- Carries both front castors of a driverless carrier and swings about a lengthwise pin, so that they share the load on uneven floor.
- Datum: the pin's axis, which crosses the axle's middle.
- Pivot boss: a round bar 41.7 in diameter and 80 long, lying along the vehicle, to be welded in at the middle. Its bore is finished after welding.
- Castor legs: 50 mm square tubes, 310 to each side, welded on from below. Their tops are 30 below the pin's axis.
- Load: up to 4 kN upward at each castor.
- Swing: 1.5° either way, ended by rubber buffers of 30 diameter, 215 to each side, with their faces 36 above the axis.
- The cheeks that hold the pin stand 85 apart.
- Indoor use; 40 a year.

Each castor bends the axle over a 310 mm arm: 4 kN x 310 mm = 1,240 Nm at the middle. That is also where the boss goes through.

A 60 x 60 x 4 tube in S355 carries this. Even with the 42 mm hole cut through its front and back walls, the stress is about 95 MPa. The hole sits round the middle of those walls' height, where they add least to the bending strength.

The tube's top lies 30 mm above the pin, so 6 mm remain to the buffers. Their outer edges, 230 mm out, close that gap at 1.5°.

It is sawn to 686 mm, which leaves 8 mm beyond each leg for the weld. The boss hole is milled from both sides, 0.3 mm over the boss, so the boss slips in and can be lined up before welding.

CAD program (OpenSCAD, mm):

```openscad
// Swing axle. Carries both front castors on a lengthwise pin, and shares their load evenly over 16 of twist in the floor.
//
// The origin is on the floor under the vehicle's middle, with x to the rear and z up. The pin's axis crosses the axle's middle at (-535, 0, 250).

$fn = 96;

TUBE = 50;
PIVOT_Z = 250;
AXLE_TUBE = 60;
AXLE_WALL = 4;
AXLE_R = 8;
AXLE_HALF = 310;
BOSS_D = 42;
CASTOR_X = [-535, 525];
EPS = 0.1;

AXLE_L = 2 * AXLE_HALF + TUBE + 16;

module rounded_square(size, r) {
    offset(r = r) square(size - 2 * r, center = true);
}

module tube(length, size, wall, r) {
    linear_extrude(length, center = true)
        difference() {
            rounded_square(size, r);
            rounded_square(size - 2 * wall, r - wall);
        }
}

translate([CASTOR_X[0], 0, PIVOT_Z])
    difference() {
        rotate([90, 0, 0])
            tube(AXLE_L, AXLE_TUBE, AXLE_WALL, AXLE_R);
        // the axle's pin, with z to the rear
        rotate([0, 90, 0])
            cylinder(d = BOSS_D, h = AXLE_TUBE + 2 * EPS, center = true);
    }
```
